The foremost piece of a 138 kg cleaning robot must yield when it touches something, and so trip two switches. It rides on a flat steel plate, 392 mm wide and turned down by 29 mm along its front, whose top is 104 mm above the floor. From that top, and from the plate's front face rearward: four 6 mm shoulder screws come up through the plate at (25, ±70) and (56, ±160) and let the piece move 25 mm back and 8 mm sideways; past 15 mm back their slots narrow, to 5 mm sideways at the end. Springs 13 mm wide push it forward at y ±85, 19 mm below the top, over a gap of 35 mm. Rubber buffers beside them at ±118 stand 20 mm proud and must be met after 15 mm. Pegs inside the springs stand 12 mm proud and stop the piece after 23 mm. The drive can lean on them with 530 N. A lidar above leaves 23 mm over the plate. An upright web, 101 mm back, must stay clear. Two Hall switches stand 9 mm above the plate at (24, ±102); a magnet of 6 x 3 mm on the piece, 2 mm over each, holds it on at rest, and it drops out when the magnet has slid 6 mm away. The robot's doors begin 117 mm back, about 463 mm apart inside, and the piece's ends must pass between them. Each front corner shows a lamp through a lens that is glued into the piece. Plan for 1,000 a year.

One shell has to wrap the corners, slide on the plate and meet springs and buffers, which points to injection-moulded ABS with a 3 mm wall. It is 458 mm wide and ends 17 mm above the plate, under the lidar's view. Its cheeks turn in toward their ends: when it is 15 mm back, about 446 mm of width stands between the doors' front edges, and with 8 mm to either side that takes 446 + 2 x 8 = 462 of the 463 mm. This is tight, with about half a millimetre left on each side. Further back the slots narrow faster than the cheeks widen.

Under its top stand four rings of 30 mm, which slide on the plate, each round a boss for a screw's insert. They carry the shell level without any further guide. The switches' magnets are glued under the flat top, 14 mm above the plate, which leaves 14 - 9 - 3 = 2 mm over the switches.

Two pads stand 35 mm ahead of the plate's face, so the buffers touch after 15 mm. Something met right ahead of one buffer can put up to the whole 530 N on its pad; three webs ahead of each pad lead that into the nose. The two that back the buffer, 1.6 mm thick at its height, stand 8 mm off its middle, where the round rubber is only 12 mm high. They then carry 530 / (2 x 1.6 x 12) = 14 N/mm², and ABS yields at about 40. Short ribs keep the springs' ends in place.

The top is cut away 9 mm ahead of where the web comes at full travel. The lower edge climbs from about 48 mm above the floor at the cheeks to about 77 at the nose. Two slides form the lamps' windows. The cheeks' ends lean 3.5°, so that the mould's halves can shut there, and inside roots are rounded by 1 mm.

CAD program (build123d, mm):

```python
"""Bumper. x points to the rear, and z up from the floor; the steel plate's front face is at x = -446 and its top at z = 104."""

import functools
import math
from build123d import *

SIDES = (-1, 1)
WALL = 3  # moulded covers
LEAN = 1.2  # only the default in column(); this shell narrows upward by 1 degree
BOW = 900  # radius of the front and the back in plan
ROOT_R = 1  # at the roots of moulded ribs and bosses
BUMPER_PLAN = (-502, -212, 229, 105, 170)  # the cheeks turn in behind the doors' edges
BUMPER_REAR, BUMPER_LOW, BUMPER_TOP, BUMPER_EDGE = -336, 48, 121, 8
BUMPER_END_LEAN = 3.5  # the cheeks' ends lean, so that the mould's halves can shut across the open back
BUMPER_TRAVEL = 15
BUMPER_CRUSH = 8
BUMPER_CHIN = ((-395, 50), (-450, 68), (-510, 78))  # the lower edge rises toward the nose
BUMPER_LAMP = (-474, -390, 83, 104)  # from x, to x, from z, to z
GATE_POCKET = (10, 0.8)  # width and depth, in each lamp's window
BUMPER_SWAY = 8
BUMPER_SLIDES = [(x, s * y) for x, y in ((-390, 160), (-421, 70)) for s in SIDES]
SLIDE_SHOE = 30
BUMPER_SPRING_Y = 85
BUMPER_SPRING_Z = 85
BUMPER_PAD_X, BUMPER_PAD, BUMPER_WEBS, SPRING_RIBS = -481, (74, 134), (85, 110, 126), (8.2, 4)  # the last: off the spring's axis, and height
PLATE = 4
NOSE_Z = 100
NOSE_WEB = -345
NOSE_HALF = 196


def tan(angle):
    return math.tan(math.radians(angle))


def facing(at, way, x_dir=None):
    """A place whose z axis points that way."""
    return Location(Plane(origin=at, z_dir=way, x_dir=x_dir))


def plan(sizes, inset=0.0, bow=BOW):
    """An outline with straight sides, bowed ends and round corners."""
    front, rear, half, r_front, r_rear = (v + inset * k for v, k in zip(sizes, (1, -1, -1, -1, -1)))
    bow, ends = bow - inset, []
    for tip, r, way in ((front, r_front, 1), (rear, r_rear, -1)):
        turn = math.asin((half - r) / (bow - r))
        ends.append((tip + way * (bow - (bow - r) * math.cos(turn)), tip + way * bow * (1 - math.cos(turn)), bow * math.sin(turn)))
    (xa, xb, yb), (xc, xd, yd) = ends
    with BuildSketch() as outline:
        with BuildLine():
            Line((xa, -half), (xc, -half))
            RadiusArc((xc, -half), (xd, -yd), -r_rear)
            RadiusArc((xd, -yd), (xd, yd), -bow)
            RadiusArc((xd, yd), (xc, half), -r_rear)
            Line((xc, half), (xa, half))
            RadiusArc((xa, half), (xb, yb), -r_front)
            RadiusArc((xb, yb), (xb, -yb), -bow)
            RadiusArc((xb, -yb), (xa, -half), -r_front)
        make_face()
    return outline.sketch.face()


def rounded(*corners):
    """A polygon through corners (x, y) or (x, y, radius)."""
    points = [c[:2] for c in corners]
    if sum(a[0] * b[1] - a[1] * b[0] for a, b in zip(points, points[1:] + points[:1])) < 0:
        points.reverse()
    with BuildSketch() as outline:
        Polygon(*points, align=None)
        for corner in corners:
            if len(corner) > 2:
                fillet(outline.vertices().sort_by_distance((*corner[:2], 0))[0], corner[2])
    return outline.sketch.face()


def column(sizes, base, z0, z1, inset=0.0, lean=LEAN):
    """The leaning prism whose outline at height base has these sizes."""
    with BuildPart() as prism:
        extrude(Pos(0, 0, z0) * plan(sizes, inset + (z0 - base) * tan(lean)), z1 - z0, dir=(0, 0, 1), taper=lean)
    return prism.part


def post(place, d, height, draft=1.0):
    """A drafted boss or core pin, d across at its root."""
    return place * Solid.make_cone(d / 2, d / 2 - height * tan(draft), height)


def sharp_edges(piece, edges, inside):
    """Those of the edges along which two faces meet in a sharp corner: an inside one, or an outside one."""
    faces, found = {}, []
    for face in piece.faces():
        for edge in face.edges():
            faces.setdefault(edge, []).append(face)
    for edge in edges:
        a, b = (faces[edge][k].normal_at(edge @ 0.5) for k in (0, -1))
        if a.get_angle(b) > 30 and piece.is_inside(edge @ 0.5 + (a - b) * 0.05) == inside:
            found.append(edge)
    return found


@functools.cache
def bumper_skin(inset=0.0):
    with BuildPart() as skin:
        add(column(BUMPER_PLAN, BUMPER_LOW, BUMPER_LOW, BUMPER_TOP - inset, inset, 1))
        if inset < BUMPER_EDGE:
            fillet(skin.edges().group_by(Axis.Z)[-1], BUMPER_EDGE - inset)
    return skin.part


def bumper_window(side, grow=0.0):
    """The lamp's window, which a slide draws along y."""
    x0, x1, z0, z1 = BUMPER_LAMP
    with BuildPart() as window:
        with BuildSketch(Plane.XZ.offset(-side * 260)):
            with Locations(((x0 + x1) / 2, (z0 + z1) / 2)):
                RectangleRounded(x1 - x0 + 2 * grow, z1 - z0 + 1 + 2 * grow, 4 + grow)
        extrude(amount=side * 125, taper=0.6)
    return window.part


def bumper_opening(side):
    """The window, with a pocket in its rear edge for the vestige of the lens's gate; the lens's bond fills it."""
    (_, rear, z0, z1), (width, depth) = BUMPER_LAMP, GATE_POCKET
    middle, half = (z0 + z1) / 2, width / 2
    with BuildPart() as opening:
        add(bumper_window(side))
        with BuildSketch(Plane.XZ.offset(-side * 260)):
            add(rounded((rear - depth, middle - half - 2 * depth), (rear + depth, middle - half), (rear + depth, middle + half), (rear - depth, middle + half + 2 * depth)))
        extrude(amount=side * 45, taper=0.6)
    return opening.part


def bumper_rib(x, y, length, width):
    with BuildPart() as rib:
        with BuildSketch(Plane.XY.offset(BUMPER_TOP - WALL + 0.2)):
            with Locations((x, y)):
                Rectangle(length, width)
        extrude(amount=-(BUMPER_TOP - WALL - BUMPER_SPRING_Z + 8), taper=0.5)
        add(bumper_skin(WALL / 2), mode=Mode.INTERSECT)
    return rib.part


def bumper_chin():
    """Corners of the lower edge in x and z, from the rear to the nose."""
    return [(BUMPER_REAR, BUMPER_LOW + 0.5), (*BUMPER_CHIN[0], 100), (*BUMPER_CHIN[1], 150), BUMPER_CHIN[2]]


def bumper_side():
    """The side view that the shell is cut to."""
    chin, top = bumper_chin(), BUMPER_TOP + 10
    return rounded(*chin, (chin[-1][0], top), (BUMPER_REAR - (top - chin[0][1]) * tan(BUMPER_END_LEAN), top))


@functools.cache
def make_bumper():
    under = BUMPER_TOP - WALL
    with BuildPart() as bumper:
        add(bumper_skin())
        add(bumper_skin(WALL), mode=Mode.SUBTRACT)
        extrude(Plane.XZ * bumper_side(), amount=300, both=True, mode=Mode.INTERSECT)
        notch = NOSE_WEB - BUMPER_TRAVEL - BUMPER_CRUSH - 9
        half = NOSE_HALF + BUMPER_SWAY + 1
        extrude(rounded((notch, -half, 3), (0, -half), (0, half), (notch, half, 3)), 200, mode=Mode.SUBTRACT)
        for at in BUMPER_SLIDES:  # a ring that slides on the nose plate, round the screw's boss
            add(post(facing((*at, under + 0.5), (0, 0, -1)), SLIDE_SHOE, under + 0.5 - NOSE_Z - PLATE, 0.6))
            add(post(Pos(*at, NOSE_Z + PLATE), SLIDE_SHOE - 3.6, under - NOSE_Z - PLATE, 0.6), mode=Mode.SUBTRACT)
            add(post(facing((*at, under + 0.5), (0, 0, -1)), 12, under + 0.5 - NOSE_Z - PLATE))
            add(post(Pos(*at, NOSE_Z + PLATE), 6, under - NOSE_Z - PLATE, 0.5), mode=Mode.SUBTRACT)
        for side in SIDES:
            add(bumper_rib(BUMPER_PAD_X - 1.17, side * sum(BUMPER_PAD) / 2, 2.8, BUMPER_PAD[1] - BUMPER_PAD[0]))  # a pad for spring and buffer
            add([bumper_rib(BUMPER_PAD_X - 12, side * y, 22, 2.2) for y in BUMPER_WEBS])
            add([bumper_rib(BUMPER_PAD_X + SPRING_RIBS[1] / 2 - 0.5, side * BUMPER_SPRING_Y + s * SPRING_RIBS[0], SPRING_RIBS[1] + 1, 2.2) for s in SIDES])  # they keep the spring's end
        fillet(sharp_edges(bumper.part, bumper.edges().filter_by_position(Axis.Z, 0, under + 0.1), inside=True), ROOT_R)
        add([bumper_opening(side) for side in SIDES], mode=Mode.SUBTRACT)
    return bumper.part


result = make_bumper()
```
